The two folding blades of a drone propeller turn on bolts that stand in a hub. The bolts' upper ends need holding too.

- Datum: rotor axis, at the plane of the hub's post tops; x runs through both bolts.
- Bolts at x = ±38: shoulder 5.98 mm across and 16 mm long, head 10 mm. The shoulder's lower end seats in the hub 13.5 mm below the datum plane, and the head should just meet this part.
- Posts at x = ±20, 8 mm across, with M3 threads.
- At 4000 rpm each bolt pulls outward on this part with 1.1 kN, in opposite directions.
- A spring washer, 12 mm across, presses up with 100 N round each bolt.
- The rotor is balanced, so the part must be symmetrical.
- Sun, rain and pesticide.
- Yearly need: 1600.

The bolt settles the thickness: 16 - 13.5 = 2.5 mm. That makes it a sheet part, laser cut from 6061-T6. The two bolt holes are pierced small and then machined to 6.03 mm, because a laser's edge is too rough and tapered to share a load with a close-fitting shoulder.

The two pulls cancel along the plate. At the posts it is 13 mm wide with a 3.4 mm hole, so 9.6 x 2.5 = 24 mm² carries 1.1 kN at 46 MPa. The shoulder bears on 6 x 2.5 = 15 mm², 73 MPa. Both are far below the alloy's yield of about 275 MPa.

Round eyes of 26 mm surround the bolts and give the 10 mm heads and 12 mm washers a full seat. Radii of 10 mm lead from eye to waist without a notch. The outline is the same on both sides of the axis, for balance. Tumbling and anodising finish it.

The part in build123d (millimetres):

```python
"""Hub plate. Heights count from the axis of the drone's arm, so the brief's datum plane, the post tops, lies at z = 69.2."""

from build123d import *

SEAT_TOP = 58.5
PIVOT_R = 38
ROOT_R = 13
POST_AT = 20
PLATE_THICK = 2.5
ROOT_THICK, WASHER, WAVE_WASHER = 8, 1, 0.7
PLATE_LOW = SEAT_TOP + 2 * WASHER + ROOT_THICK + WAVE_WASHER
PLATE_BORE = 6.03
CUT = Mode.SUBTRACT


def cylinder(d, a, b, end_d=None):
    a, b = Vector(a), Vector(b)
    place = Plane(a, z_dir=b - a)
    return Solid.make_cone(d / 2, end_d / 2, (b - a).length, place) if end_d else Solid.make_cylinder(d / 2, (b - a).length, place)


def holes(d, spots, z0, z1):
    add([cylinder(d, (x, y, z0), (x, y, z1)) for x, y in spots], mode=CUT)


def blend(sketch, r, where):
    """Rounds the corners of a sketch that pass the test."""
    fillet([v for v in sketch.vertices() if where(v)], r)


PIVOTS, POSTS = [(s * PIVOT_R, 0) for s in (1, -1)], [(s * POST_AT, 0) for s in (1, -1)]
pivot_hole = PLATE_BORE

with BuildPart() as plate:
    with BuildSketch(Plane.XY.offset(PLATE_LOW)) as plan:
        Rectangle(2 * PIVOT_R, 13)
        with Locations(*PIVOTS):
            Circle(ROOT_R)
        blend(plan, 10, lambda v: abs(abs(v.Y) - 6.5) < 0.01)
    extrude(amount=PLATE_THICK)
    holes(pivot_hole, PIVOTS, PLATE_LOW, PLATE_LOW + PLATE_THICK)
    holes(3.4, POSTS, PLATE_LOW, PLATE_LOW + PLATE_THICK)

result = plate.part
```
